One person carries a bench vacuum pump, complete with its motor, by this single grip.

- Load: the whole pump hangs from it, 180 N upward at the middle of the grip. It is held in a bare hand.
- Seat: the flat top of an aluminium bracket. Two M6 threads, each through 9 mm of metal, lie 97 mm apart across the pump.
- Hardware to use: M6 × 16 socket screws, washers 11 mm across, and steel sleeves 8 mm outside and 4 mm long that take the screws' preload. The screws are driven from above.
- Room, from the line through the two threads: 9 mm toward a rating plate, 16 mm toward the motor, 119 mm across the pump and 80 mm up.
- Surroundings: 5 to 40 °C, with oily hands.
- Quantity: 5,000 a year.

A hand load, oil and 5,000 a year suit a moulding in glass-filled nylon.

The grip is an arch 114 mm long and 42 mm high, with an opening 80 × 31 mm for the fingers. The opening runs down to the seat, so its core pulls downward and the mould needs no slides.

The bar is 11 mm deep and hollow from above, with a 3 mm wall below and sides of about 2.9 mm. A solid bar would cool slowly and sink. Taken as a beam on the two screws, it sees 180 × 97 / 4 = 4,370 N·mm. Over a section modulus of about 133 mm³ that is 33 MPa, to be confirmed by a lift test.

A bar hollow from below wouldn't be fit for a bare hand: the fingers would carry the 180 N on two lips 2.8 mm wide, and rounding the lips would only make them narrower. Hollow from above, the bar gives the fingers a smooth face about 16 mm wide, with its long edges rounded to 3 mm. The lips lie on top and are rounded to 1 mm. The hollow's core pulls upward with those of the wells, so the mould still needs no slides.

Wells in the posts, 11.4 mm across at the floor, take the washers and screw heads and keep the posts thin-walled. The floor is 4 mm thick, equal to the sleeve, so the screw clamps steel and the nylon can't creep under it.

The model, in OpenSCAD:

```openscad
// Handle.

$fn = 96;

HANDLE_L = 114;
HANDLE_W = 16.5;
HANDLE_H = 42;
HANDLE_POST = 17;
HANDLE_BAR = 11;
HANDLE_FLOOR = 4;
HANDLE_DRAFT = 0.6;
SLEEVE_D = 8;  // steel sleeves carry the screws' preload
HANDLE_PITCH = HANDLE_L - HANDLE_POST;
eps = 0.01;

// Hull of one upright child in each corner of a w x l rectangle with corner radius r
module corners(w, l, r) {
    hull()
        for (x = [-1, 1], y = [-1, 1])
            translate([x * (w / 2 - r), y * (l / 2 - r), 0])
                children();
}

// Thin slice of the opening at x, with its top at the given height
module opening_slice(x, top) {
    half = HANDLE_L / 2 - HANDLE_POST;
    r = 1.5;
    below = 2 * r;  // keeps the rounded lower corners under the handle
    translate([x, 0, 0])
        rotate([90, 0, 90])
            linear_extrude(eps, center = true)
                offset(r) offset(delta = -r)
                    polygon([
                        [-half - below * tan(1), -below],
                        [half + below * tan(1), -below],
                        [half - top * tan(1), top],
                        [-half + top * tan(1), top]
                    ]);
}

module handle_opening() {
    top = HANDLE_H - HANDLE_BAR;
    r = 3;  // rounds the bar's long lower edges for the fingers
    steps = 8;
    flat = HANDLE_W / 2 - (top + r) * tan(HANDLE_DRAFT) - r + eps;
    places = concat(  // x and top of each slice
        [[0, top]],
        [for (i = [0 : steps])
            let (a = 90 * i / steps)
            [flat + r * sin(a), top + r * (1 - cos(a))]],
        [[HANDLE_W, top + r]]
    );
    for (side = [-1, 1], i = [1 : len(places) - 1])
        hull() {
            opening_slice(side * places[i - 1][0], places[i - 1][1]);
            opening_slice(side * places[i][0], places[i][1]);
        }
}

// Thin slice of the bar's hollow at height z, grown outward all round
module hollow_slice(z, grow) {
    r = 1.2;
    translate([0, 0, z])
        linear_extrude(eps)
            offset(r + grow)
                square([HANDLE_W - 6.5 - 2 * r, HANDLE_L - 2 * HANDLE_POST - 0.6 - 2 * r], center = true);
}

// The bar is hollow from above, so that the fingers bear on a whole face
module bar_hollow() {
    depth = HANDLE_BAR - 3;
    edge = 1;  // rounds the lips' inner edges
    steps = 8;
    places = concat(  // height and growth of each slice
        [[HANDLE_H - depth, (edge - depth) * tan(0.75)]],
        [for (i = [0 : steps])
            let (a = 90 * i / steps)
            [HANDLE_H - edge + edge * sin(a), edge * (1 - cos(a))]],
        [[HANDLE_H + edge, edge]]
    );
    for (i = [1 : len(places) - 1])
        hull() {
            hollow_slice(places[i - 1][0], places[i - 1][1]);
            hollow_slice(places[i][0], places[i][1]);
        }
}

module handle_body() {
    r = 3;
    draft = HANDLE_DRAFT;
    edge = 1;  // fillet around the top
    steps = 24;
    arc_x = r - (HANDLE_H - edge) * tan(draft) - edge / cos(draft);
    corners(HANDLE_W, HANDLE_L, r)
        rotate_extrude()
            polygon(concat(
                [[0, 0], [r, 0]],
                [for (i = [0 : steps])
                    let (a = draft + (90 - draft) * i / steps)
                    [arc_x + edge * cos(a), HANDLE_H - edge + edge * sin(a)]],
                [[0, HANDLE_H]]
            ));
}

module screw_hole() {
    rotate_extrude()
        polygon([
            [0, -eps],
            [SLEEVE_D / 2 + 0.2, -eps],
            [SLEEVE_D / 2 + 0.2, 0],
            [SLEEVE_D / 2 + 0.1, HANDLE_FLOOR],
            [5.7, HANDLE_FLOOR],
            [6.1, HANDLE_H],
            [6.1, HANDLE_H + eps],
            [0, HANDLE_H + eps]
        ]);
}

difference() {
    handle_body();
    handle_opening();
    bar_hollow();
    for (y = [-1, 1])
        translate([0, y * HANDLE_PITCH / 2, 0])
            screw_hole();
}
```
